Two flexing cables, each 6 mm in diameter, hang in a loop between the frame and the moving head of a 3D printer. At either end they must be gripped side by side so that no pull reaches the plugs, and they must leave the grip without ever bending tighter than 45 mm radius at their centres. Each seat is flat, at least 36 mm wide, and has two M4 threads 24 mm apart, on a line square to the cables. The loop pulls with a few newtons and swings all day while printing. Two pieces close on the cables at each end, so 40 a year.

Making both halves of the grip identical leaves one part to print and stock. Each is 32 x 32 x 8.5 mm with two half-round grooves, 8.4 mm apart, which fit between the M4 screws.

Over the 14 mm gripping length, each groove has two narrow ribs that bite 0.4 mm into the sheath. They hold the cable lengthwise without crushing it all along. Beyond that the grooves open like trumpets over 18 mm. Their surface has a 42 mm radius, which is 45 mm at the middle of a 6 mm cable, and it guides the cable through about 25 degrees. Toward the other cable it guides less: the two trumpets run into each other after 10 mm, at about 14 degrees. Beyond that nothing keeps the cable to 45 mm: its neighbour, 2.4 mm away, swings the same way on its own flare and stays out of reach. So on that side the jaw as drawn misses the need. Past the screws the grooves must first spread from 8.4 to 15 mm apart, in bends of 45 mm radius at the cable's middle, and only then flare. The mouths, 14.1 mm across, then stay clear of each other, each cable is guided through 25 degrees on every side, and the jaw becomes about 24 mm longer. The mouth reaches 7 mm deep, and the 8.5 mm thickness leaves about 1.5 mm behind it. A small chamfer at the other end keeps the edge off the sheath.

The curved grooves would be slow to mill; powder-printed PA12 forms them directly.

CAD program (build123d, mm):

```python
"""Loom jaw. Two alike close on the looms, which run along Z and flex in the flare at +Z. The screws pass the origin; the joint is y = 0."""

import math
from build123d import *

LOOM_D, LOOM_LANE = 6, 4.2
FLEX_R = 7.5 * LOOM_D
JAW_W = 32
JAW_H = 8.5
JAW_GRIP = 14
JAW_FLARE = 18
JAW_SCREW_X = 12
JAW_BITE = 0.4
LEAD_IN = 0.5
CLEAR = {2.9: 3.3, 3: 3.4, 4: 4.5, 5: 5.5, 8: 9}
CUT = Mode.SUBTRACT


def block(x0, x1, y0, y1, z0, z1, mode=Mode.ADD, r=0, about=Axis.Z):
    """A box between two corners, with its edges along one axis rounded."""
    solid = Solid.make_box(abs(x1 - x0), abs(y1 - y0), abs(z1 - z0), Plane((min(x0, x1), min(y0, y1), min(z0, z1))))
    add(solid.fillet(r, solid.edges().filter_by(about)) if r else solid, mode=mode)


def boss(d, start, end, mode=Mode.ADD):
    """A cylinder from one point to another."""
    way = Vector(end) - Vector(start)
    add(Solid.make_cylinder(d / 2, way.length, Plane(origin=start, z_dir=way)), mode=mode)


def bore(d, start, end):
    boss(d, start, end, CUT)


def outline(points, plane=Plane.XY, r=0):
    """A closed sketch through points, with rounded corners."""
    with BuildSketch(plane, mode=Mode.PRIVATE) as sketch:
        with BuildLine():
            Polyline(*points, close=True)
        make_face()
        if r:
            fillet(sketch.vertices(), r)
    return sketch.sketch


def turned(points, mode=Mode.ADD):
    """A (radius, z) outline revolved about Z."""
    revolve(outline(points, Plane.XZ), Axis.Z, mode=mode)


def flared(r, start, neck, end, radius):
    """The half section of a bore of radius r that opens from its neck to its end like a trumpet."""
    mouth = r + radius - math.sqrt(radius**2 - (end - neck) ** 2)
    with BuildSketch(Plane.XZ, mode=Mode.PRIVATE) as section:
        with BuildLine():
            Polyline((mouth, end), (0, end), (0, start), (r, start), (r, neck))
            TangentArc((r, neck), (mouth, end), tangent=(0, 1))
        make_face()
    return section.sketch


half = JAW_GRIP / 2
with BuildPart() as jaw:
    block(-JAW_W / 2, JAW_W / 2, -JAW_H, 0, -half, half + JAW_FLARE, r=3, about=Axis.Y)
    with BuildPart(mode=Mode.PRIVATE) as groove:
        revolve(flared(LOOM_D / 2, -half, half, half + JAW_FLARE, FLEX_R - LOOM_D / 2), Axis.Z)
        turned([(0, -half), (LOOM_D / 2 + LEAD_IN, -half), (0, LOOM_D / 2 + LEAD_IN - half)])
        for z in (-half / 2, half / 2):  # ribs that bite the sheaths
            turned([(LOOM_D / 2 + 1, z - 1.6), (LOOM_D / 2 - JAW_BITE, z - 0.4), (LOOM_D / 2 - JAW_BITE, z + 0.4), (LOOM_D / 2 + 1, z + 1.6)], CUT)
    for s in (-1, 1):
        with Locations((s * LOOM_LANE, 0)):
            add(groove.part, mode=CUT)
        bore(CLEAR[4], (s * JAW_SCREW_X, -JAW_H, 0), (s * JAW_SCREW_X, 0, 0))

result = jaw.part
```
